On the right side of a robot's wrist, one part has to be both the wrist's pivot pin and the housing for a fast shaft that runs through it. Zero is the wrist's cheek face, outward positive.

The cheek has a 52 mm bore and six M4 threads on 61. The pivot bearing, 70 x 90 x 10, sits at 4 to 14, and its outer ring floats in the fork's 90 mm bore, through which everything must be fitted from outside. The inner shaft runs at up to 5900 rpm in two bearings, 15 x 28 x 7, at -5 to 2 and 11 to 18. Their inner rings are clamped over a 9.0 mm spacer by a pulley, whose hub turns 0.8 mm beyond the outer bearing.

Radial load on the pivot is about 1.1 kN at peak. Grease on the inside, weld dust on the outside: all three bearings are sealed ones, and the joint with the cheek takes a bead of liquid gasket; 300 a year.

All seats share one axis, so the sleeve is a single turned piece, in C45, then drilled and counterbored.

A 5 mm pilot of 51.96 centres it in the cheek. The pivot bearing presses on a 70.02 seat, up to a 76 mm flange, which still passes the fork's 90 mm bore. Inside, a 28 mm seat is cut from each end. The land between them is 8.9 mm, 0.1 less than the spacer, so the pulley's screw clamps the inner rings on the spacer and doesn't squeeze the balls.

The six M4 heads need 8 mm counterbores on the 61 circle. Under the 70 mm seat these would leave only 0.5 mm of wall, so they lie in the 4 mm flange, and the heads end flush. The sleeve stops at 18, level with the outer bearing and clear of the pulley.

The part in FreeCAD (millimetres):

```python
"""Pivot sleeve, with +z outward. The cheek face, which is the brief's zero, is at z = 29 here."""

import math
import FreeCAD as App
import Part
from FreeCAD import Vector

SLIP = 0.04
PRESS = 0.02
M4_CLEAR = 4.5
M4_BORE = 8


def polar(r, angle):
    return r * math.cos(math.radians(angle)), r * math.sin(math.radians(angle))


def ring(pcd, count):
    return [polar(pcd / 2, 360 * k / count) for k in range(count)]


def lathed(profile):
    """The solid of an (r, z) profile about Z."""
    points = [Vector(r, 0, z) for r, z in profile]
    face = Part.Face(Part.makePolygon(points + points[:1]))
    return face.revolve(Vector(0, 0, 0), Vector(0, 0, 1), 360)


def stepped(outside, inside, chamfer=0.5):
    """The (r, z) profile of a turned piece from (diameter, from, to) steps, with every outer corner chamfered."""
    points = [p for d, z0, z1 in outside for p in ((d / 2, z0), (d / 2, z1))]
    points += [p for d, z0, z1 in reversed(inside) for p in ((d / 2, z1), (d / 2, z0))]
    profile = []
    for (r0, z0), (r, z), (r1, z1) in zip(points[-1:] + points, points, points[1:] + points[:1]):
        before, after = math.hypot(r - r0, z - z0), math.hypot(r1 - r, z1 - z)
        c = min(chamfer, 0.4 * before, 0.4 * after)
        if (r - r0) * (z1 - z) > (z - z0) * (r1 - r):
            profile += [(r + (r0 - r) * c / before, z + (z0 - z) * c / before),
                        (r + (r1 - r) * c / after, z + (z1 - z) * c / after)]
        else:
            profile.append((r, z))
    return profile


def cleared(level, spots, thickness, sunk):
    """Clearance holes, counterbored `sunk` deep."""
    depth = thickness + 0.5
    cutters = []
    for x, y in spots:
        hole = Part.makeCylinder(M4_CLEAR / 2, depth, Vector(x, y, level - depth))
        head = Part.makeCylinder(M4_BORE / 2, sunk, Vector(x, y, level - sunk))
        cutters.append(hole.fuse(head))
    return cutters


FORK_OUT = 103
RIGHT_CHEEK = (68, 89)
A6_MODULE = 1
A6_GEAR_TEETH = 75
A6_PINION_TEETH = 45
PINION_AT = A6_MODULE * (A6_GEAR_TEETH + A6_PINION_TEETH) / 2
SLEEVE_BOLTS = ring(61, 6)
SLEEVE_SEAT = 52
SLEEVE_Z = [x - PINION_AT for x in (RIGHT_CHEEK[1] - 5, RIGHT_CHEEK[1], FORK_OUT, FORK_OUT + 4)]
SLEEVE_PROFILE = stepped([(SLEEVE_SEAT - SLIP, *SLEEVE_Z[:2]), (70 + PRESS, *SLEEVE_Z[1:3]), (76, *SLEEVE_Z[2:])],
                         [(28, SLEEVE_Z[0], SLEEVE_Z[0] + 7), (24, SLEEVE_Z[0] + 7, SLEEVE_Z[3] - 7.1), (28, SLEEVE_Z[3] - 7.1, SLEEVE_Z[3])])
SLEEVE_HOLES = cleared(SLEEVE_Z[3], SLEEVE_BOLTS, SLEEVE_Z[3] - SLEEVE_Z[1], sunk=4)

result = lathed(SLEEVE_PROFILE).cut(SLEEVE_HOLES)
Part.show(result)
```
